This part ties a robot's sliding carriage to the toothed belt that drives it, and it also meets the rear end buffers. Zero is the carriage's middle, at the floor of a 42.2 mm wide slot under the carriage plate; the plate covers x −69 to 64 and is 13 mm thick there, with holes for two M6 screws on the centreline at x −31 and 9. The belt, 25 mm wide, runs with its back 14.7 mm below zero. Below 11 mm it lies in a channel 45 mm wide. Two bought clamp plates, 40 × 42 mm, press the belt up from below, each with four M4 threads 20 mm apart lengthwise and 33 mm across. Two buffers, 20 mm in diameter, must be met by a face at x −111; their axes lie 3 mm below zero, 10.5 mm each side of the middle. An idler wheel leaves room forwards to x 95. The belt pulls with 700 N. A run-on at full speed pushes with 4.6 kN. 200 a year.

The gap between plate and belt is 14.7 mm, so the bar is exactly that thick and the belt's back lies flat against it. It is milled from 6061-T6 flat bar, because it travels with the carriage, and tumbled to break its edges.

It is 42 mm wide, which fits the slot and leaves 1.5 mm each side in the channel. It runs from x −111, where it meets the buffers, to x 89, short of the idler. The buffers stand 7 mm above its top, so it catches the lower 13 mm of their 20. Across the rear clamp's screw holes 458 mm² remain, so the 4.6 kN is 10 MPa.

The clamps sit at x −91 and 57, as far apart as the bar allows with the front one drawn back 12 mm from the end. Their eight M4 screws enter from above, outside the belt's width, with heads sunk 4.5 mm, so that the plate lies flat over the front ones.

Two M6 threads on the centreline, 40 mm apart, hold the bar to the plate and pass on 2.3 kN each. Their screws come from above, so bar and belt stay in place when the plate comes off.

The part in OpenSCAD (millimetres):

```openscad
// Belt bar.

$fn = 96;
eps = 0.01;

CLEAR_4 = 4.5;  // ISO 273 medium

function grid(xs, ys) = [for (x = xs, y = ys) [x, y]];
function pair(value, middle = 0) = [middle - value, middle + value];

BELT_PITCH = 5;
BELT_BACK = 1.2;
DRIVE_PULLEY_TEETH = 24;

function pitch_r(teeth) = teeth * BELT_PITCH / (2 * PI);

REACH_AXIS_Z = 56;
BAR_X = [-111, 89];
BELT_BAR_W = 42;
BELT_BAR_TOP = 91;
BELT_BAR_BOLTS = grid([-31, 9], [0]);
BELT_BAR_Z = round(10 * (REACH_AXIS_Z + pitch_r(DRIVE_PULLEY_TEETH) + BELT_BACK)) / 10;
CLAMP_L = 40;
CLAMP_BOLTS = grid(pair(10), pair(16.5));
CLAMP_X = [BAR_X[0] + CLAMP_L / 2, BAR_X[1] - CLAMP_L / 2 - 12];  // the front one keeps clear of the idler

BELT_CLAMP_BOLTS = [for (x = CLAMP_X, p = CLAMP_BOLTS) [x + p[0], p[1]]];

t = BELT_BAR_TOP - BELT_BAR_Z;

// Holes from the top face down to that depth.
module drilled(places, d, depth) {
    for (p = places)
        translate([p[0], p[1], -depth])
            cylinder(d = d, h = depth + eps);
}

difference() {
    translate([BAR_X[0], -BELT_BAR_W / 2, -t])
        cube([BAR_X[1] - BAR_X[0], BELT_BAR_W, t]);
    drilled(BELT_BAR_BOLTS, 6, t + eps);
    drilled(BELT_CLAMP_BOLTS, CLEAR_4, t + eps);
    drilled(BELT_CLAMP_BOLTS, 7.5, 4.5);
}
```
